- Closes the underside of an outdoor breaker's mechanism box, and comes off for service.
- Datum: middle of the opening, x along the box, y rearward.
- It closes against a flat steel rim, 884 x 224 mm outside, at least 15 mm wide and 5 mm thick. The rim can be tapped M5 wherever the cover needs it.
- Between them lies closed-cell foam, 3 mm thick, to be squeezed to 2 mm.
- The box's walls surround the cover: 884 x 224 mm of room. The long walls end 4 mm below the rim's face, and the cover must not stand out beyond them.
- A breather with an M12 x 1.5 shank goes through at x 250, y 60.
- Rain and spray, IP54. It carries only its own weight and the foam's pressure.
- 1,500 a year.

A flat plate is enough here, because the box's own walls already stand round the joint. I cut it by laser from stainless 304, with no bends and no tool to pay for.

The squeezed foam takes 2 of the 4 mm below the rim, so at most 2 mm are left for the plate. I use 1.2 mm: it stays 0.8 mm inside the edge and weighs 882 x 222 x 1.2 mm x 7.9 g/cm³ = 1.9 kg, which one hand can hold while the first screws go in.

So thin a sheet bows between its screws and would let the foam go slack. They therefore stand close: two rows of nine, 100 mm apart, and one in the middle of each end, all 7.5 mm from the rim's edge. The 5.5 mm holes leave M5 screws some play.

At 882 x 222 mm the plate has 1 mm of room on every side. The breather's hole is 12.3 mm.

The part in FreeCAD (millimetres):

```python
"""Bottom cover."""

import FreeCAD as App
import Part
from FreeCAD import Vector

SHEET = 3
BOX_END = 445
BOX_FRONT = -92
BOX_BACK = 122
INSIDE_END = BOX_END - SHEET
SKIRT_OUT = 8
RIM_W = 15
RIM = (2 * INSIDE_END, BOX_BACK - BOX_FRONT + 2 * (SKIRT_OUT - SHEET))
COVER_T = 1.2
BREATHER_AT = (250, 60)
BREATHER_D = 12
COVER_SCREWS = [(x, s * (RIM[1] - RIM_W) / 2) for x in range(-400, 401, 100) for s in (-1, 1)] + [(s * (RIM[0] - RIM_W) / 2, 0) for s in (-1, 1)]


def drill(shape, d, depth, places):
    return shape.cut([Part.makeCylinder(d / 2, depth, Vector(x, y, 0)) for x, y in places])


def make_plate(size, t, hole, places, radius=1):
    plate = Part.makeBox(size[0], size[1], t, Vector(-size[0] / 2, -size[1] / 2, 0))
    corners = [e for e in plate.Edges if e.BoundBox.ZLength > t / 2]
    plate = plate.makeFillet(radius, corners)
    return drill(plate, hole, t, places)


cover = make_plate((RIM[0] - 2, RIM[1] - 2), COVER_T, 5.5, COVER_SCREWS, 4)
cover = drill(cover, BREATHER_D + 0.3, COVER_T, [BREATHER_AT])

result = cover
Part.show(result)
```
